Design the left arm of a flat puppet that lies face up and waves when a servo moves it. The arm is clamped between two M3 nuts, 5.5 mm across flats, on a steel screw at the shoulder; 15 mm from that axis, on the side away from the hand, an M3 countersunk screw with a 6.72 mm head comes through from the back and joins the arm to its drive link. The arm swings from 55 degrees below level to 70 above, and its back passes only 0.9 mm over a fixed plate near the shoulder. The fingertips should be at least 80 mm from the shoulder axis and at most 120, and must take 2 N pressed toward the table. We need 20 a year, for indoor use by children.

Only 0.9 mm lies behind the arm, so the link screw's head must vanish into it. A 6.9 mm countersink in the back sinks the 6.72 mm head by about 0.1 mm.

The arm is routed from 3 mm PVC sheet, which takes knocks without splintering. Both holes are 3.2 mm and are drilled in the same set-up as the outline, because the 15 mm between them sets how truly the arm follows its drive.

The fingertips are at 88.5 mm. 2 N there gives 177 N mm at the shoulder, so the arm is widest at that point: about 22 mm, or 19 beside the hole. That section has 28.5 mm³, and the stress is about 6 MPa. From there the arm narrows toward the wrist, where the moment has nearly gone. A thumb and two short slits 1 mm wide make the end read as a hand, and the corner under the thumb has a 1.2 mm radius for the cutter. The slits need a finer cutter, 1 mm across at most.

CAD program (CadQuery, mm):

```python
"""Left arm, drawn from the back: the face at z = SHEET lies toward the table. The shoulder axis is the origin."""

import math

import cadquery as cq

SHEET = 3
CRANK = 15
M3_HOLE = 3.2
COUNTERSINK = 6.9
ROUTED_R = 1.2  # inside corners keep the cutter's radius
ARM_CORNERS = [(-20.5, -6.3, 5.5), (84, -5, 8), (88.5, -3.3, 0.8), (88.5, 4.7, 0.8), (80, 6.3, 1.5), (79.3, 14.3, 1.5),
               (75.5, 14.5, 1.5), (73.3, 7, ROUTED_R), (45, 10.5, 200), (16, 11.7, 30), (-2.5, 17.7, 14), (-20.5, 4.5, 8)]
FINGER_SLITS, FINGER_SLIT_END = (-0.9, 2.1), 86
FINGER_SLIT_W = 1


def outline(corners):
    """A closed wire with straight sides and a radius at each corner."""
    points = [cq.Vector(x, y) for x, y, _ in corners]
    arcs = []
    for i, (_, _, r) in enumerate(corners):
        corner = points[i]
        back = (points[i - 1] - corner).normalized()
        ahead = (points[(i + 1) % len(points)] - corner).normalized()
        half = back.getAngle(ahead) / 2
        tangent = r / math.tan(half)
        middle = corner + (back + ahead).normalized() * (r / math.sin(half) - r)
        arcs.append([(p.x, p.y) for p in (corner + back * tangent, middle, corner + ahead * tangent)])

    start, middle, end = arcs[0]
    wire = cq.Workplane("XY").moveTo(*start).threePointArc(middle, end)
    for start, middle, end in arcs[1:]:
        wire = wire.lineTo(*start).threePointArc(middle, end)
    return wire.close()


arm = (
    outline(ARM_CORNERS)
    .extrude(SHEET)
    .faces(">Z")
    .workplane(origin=(0, 0, SHEET))
    .pushPoints([(FINGER_SLIT_END + 3, y) for y in FINGER_SLITS])
    .slot2D(6, FINGER_SLIT_W)
    .cutThruAll()
    .faces(">Z")
    .workplane(origin=(0, 0, SHEET))
    .hole(M3_HOLE)
    .faces(">Z")
    .workplane(origin=(-CRANK, 0, SHEET))
    .cskHole(M3_HOLE, COUNTERSINK, 90)
)

result = arm
```
